- Connects one pole of six C13 outlets and grips one pin of each plug.
- 120,000 a year, six in each power strip.
- Datum: the outlets' front face. Pins are 2 × 4, at 24 pitch, and reach 12 deep (earth 15).
- A plug has three such pins and should come out at 10 to 50 N.
- Chambers for the contacts are 5.5 wide and open at the rear, at depth 20. Ribs beside each pin slot, 4.7 apart and 1.2 thick, reach to depth 8.3 and must pass between the contact's lead-in faces.
- Behind the chambers lies a lane 136.6 long, 5.9 wide and 4.2 deep, which holds the part on both sides.
- A 1 mm² wire is soldered 65.5 from the middle, at one end or both, leaving rearward.
- Current: 10 A in total, at up to 40 °C room air.
- Assemblers should not have to check which end is which.

Spring, conductor and solder point are one strip here, so it is tinned phosphor bronze, 0.61 thick, cut in a progressive die and folded into a trough.

Six pairs of leaves, 6 wide and 13 long, lean in to a throat of 0.7. A 2 mm pin moves each by 0.66, which gives 3 × 110,000 × 0.1135 × 0.66 / 13³ = 11 N. Six leaves at a friction of 0.3 to 0.45 hold a plug with 20 to 30 N. The stress at the root is about 11 × 13 / 0.372 = 385 MPa, or 0.35% strain. The tips flare to a 2.5 mouth that catches the pin and takes the ribs.

The trough's sides, 4 high, make a section of 6.5 mm². A closed eye at each end leaves 4.6, so 10 A gives 2.2 A/mm². The wire is hooked through the eye before soldering. The eyes lie on opposite sides, so the rail is the same when turned end for end.

CAD program (FreeCAD, mm):

```python
"""Contact rail. A trough with a pair of spring leaves for each outlet

Z = 0 is the trough's back, 24 behind the outlets' front face; the leaves point up, toward that face.
"""

import math

import FreeCAD as App
import Part
from FreeCAD import Vector

OUTLETS, OUTLET_PITCH = 6, 24
POLE_PITCH = 7
RAIL_LENGTH, RAIL_T, RAIL_FLAT, RAIL_SIDE, RAIL_CORNER = 136, 0.61, 1.6, 4, 1
RAIL_R = 2 * RAIL_T
LEAF_WIDTH, LEAF_LENGTH, LEAF_LEAN, LEAF_FLARE, LEAF_TIP = 6, 13, 7.3, 30, 2  # their mouth is wider than the pin's slot
LEAF_XS = [(i - (OUTLETS - 1) / 2) * OUTLET_PITCH for i in range(OUTLETS)]  # a rail is the same either way round
EYE_X, EYE_WIDTH = 65.5, 1.5  # a wire is hooked through a closed eye at each end of the trough, and then soldered


def polar(start, distance, angle):
    a = math.radians(angle)
    return start + Vector(0, distance * math.cos(a), distance * math.sin(a))


def line(start, end):
    return Part.LineSegment(start, end).toShape()


def arc(centre, radius, start, mid, end):
    return Part.Arc(*[polar(centre, radius, angle) for angle in (start, mid, end)]).toShape()


middle = RAIL_R + RAIL_T / 2
outer = RAIL_R + RAIL_T
rail_start = -RAIL_LENGTH / 2

# centres of the two bends, and the angles at which the throat starts and ends
root = Vector(rail_start, RAIL_FLAT / 2, outer)
throat = polar(polar(root, 2 * middle, LEAF_LEAN), LEAF_LENGTH, 90 + LEAF_LEAN)
throat_start = 180 + LEAF_LEAN
throat_end = throat_start - LEAF_FLARE
throat_mid = (throat_start + throat_end) / 2
root_mid = (LEAF_LEAN - 90) / 2
tip_direction = throat_end - 90

back = Vector(rail_start, 0, 0)
floor = Vector(rail_start, 0, RAIL_T)
tip_inner = polar(polar(throat, RAIL_R, throat_end), LEAF_TIP, tip_direction)
tip_outer = polar(polar(throat, outer, throat_end), LEAF_TIP, tip_direction)

profile = Part.Wire([
    line(back, polar(root, outer, -90)),
    arc(root, outer, -90, root_mid, LEAF_LEAN),
    line(polar(root, outer, LEAF_LEAN), polar(throat, RAIL_R, throat_start)),
    arc(throat, RAIL_R, throat_start, throat_mid, throat_end),
    line(polar(throat, RAIL_R, throat_end), tip_inner),
    line(tip_inner, tip_outer),
    line(tip_outer, polar(throat, outer, throat_end)),
    arc(throat, outer, throat_end, throat_mid, throat_start),
    line(polar(throat, outer, throat_start), polar(root, RAIL_R, LEAF_LEAN)),
    arc(root, RAIL_R, LEAF_LEAN, root_mid, -90),
    line(polar(root, RAIL_R, -90), floor),
    line(floor, back),
])
half = Part.Face(profile).extrude(Vector(RAIL_LENGTH, 0, 0))
rail = half.fuse(half.mirror(Vector(0, 0, 0), Vector(0, 1, 0))).removeSplitter()

comb = Part.makeBox(RAIL_LENGTH, 2 * POLE_PITCH, RAIL_SIDE, Vector(rail_start, -POLE_PITCH, 0))
comb = comb.multiFuse([
    Part.makeBox(LEAF_WIDTH, 2 * POLE_PITCH, 2 * LEAF_LENGTH, Vector(x - LEAF_WIDTH / 2, -POLE_PITCH, 0))
    for x in LEAF_XS
]).removeSplitter()
corners = [
    e for e in comb.Edges
    if e.BoundBox.YLength > POLE_PITCH and abs(e.CenterOfMass.z - RAIL_SIDE) < 0.01
]
comb = comb.makeFillet(RAIL_CORNER, corners)

eye = Part.makeBox(EYE_WIDTH, POLE_PITCH, RAIL_R + RAIL_T, Vector(EYE_X - EYE_WIDTH / 2, 0, 0))
eyes = [eye, eye.rotated(Vector(0, 0, 0), Vector(0, 0, 1), 180)]

result = rail.common(comb).cut(eyes).removeSplitter()
Part.show(result)
```
